A welding arm carries its wire feeder on the outer side of the elbow, and this piece joins the two. Coordinates are from the elbow's axis, x forward and y up.

Three posts, 20 mm across with M8 screws, end in one plane at (104, 8), (4, −96) and (160, −95). The feeder weighs 5.5 kg and measures 190 x 140 x 110 mm; its case is insulated from the welding current. It is centred at (195, −180) on the far side of that plane and takes four M6 screws, 130 x 80 mm apart. The elbow motor's encoder, 68 mm across, sticks through the plane on the axis and must stay free. On the elbow's side, a gear case comes within 7 mm of the plane behind the feeder's lower front screw. The arm swings fast, so allow three times the weight in any direction. Every kilogram here is lifted by the shoulder. The run is 100 a year.

All seven holes lie in one plane, so a flat plate is enough: 6 mm 6061-T6, laser-cut.

Its outline is a band drawn round the outer holes, 13 mm from each centre. The third post and the fourth feeder hole fall inside it. This leaves off the metal that carries nothing, and the edge between the first two posts passes the encoder with 22 mm to spare.

The feeder's centre hangs 85 mm below the line through the two lower posts and 58 mm out from the plate, so the plate bends there. Three times 5.5 kg at the resulting 103 mm lever is 17 N m. The post at (160, −95) stands nearest the feeder: the plate bends over it and is held back by the post at (104, 8), so only the 60 mm of plate round the nearer post is counted. Across its 51 mm of net width, 6 mm thick, that is 17,000 / 306 = 56 MPa, under a quarter of the alloy's yield of 240 MPa.

Holes are plain clearance, 9 mm for the posts and 6.6 mm for the feeder. The feeder's threads are in its own case, so it can be screwed to the plate on the bench. Its screws have button heads, 3.3 mm high, which clear the gear case.

CAD program (CadQuery, mm):

```python
"""Feeder plate."""

import cadquery as cq

ELBOW_HOLES = [(104, 8), (4, -96), (160, -95)]  # where the feeder's posts stand on the elbow
FEEDER_AT = (195, -180)
FEEDER_SCREWS = [(x, y) for x in (-65, 65) for y in (-40, 40)]
FEEDER_PLATE_T = 6
CLEAR = {3: 3.4, 4: 4.5, 5: 5.5, 6: 6.6, 8: 9, 10: 11, 12: 13.5, 16: 17.5, 20: 22}


def about(centre, points):
    return [(centre[0] + u, centre[1] + v) for u, v in points]


rear_low, _, front_low, front_high = about(FEEDER_AT, FEEDER_SCREWS)
plate = (
    cq.Workplane("XY")
    .polyline([*ELBOW_HOLES[:2], rear_low, front_low, front_high])
    .close()
    .offset2D(13)
    .extrude(-FEEDER_PLATE_T)
    .pushPoints(ELBOW_HOLES)
    .hole(CLEAR[8])
    .pushPoints(about(FEEDER_AT, FEEDER_SCREWS))
    .hole(CLEAR[6])
)

result = plate
```
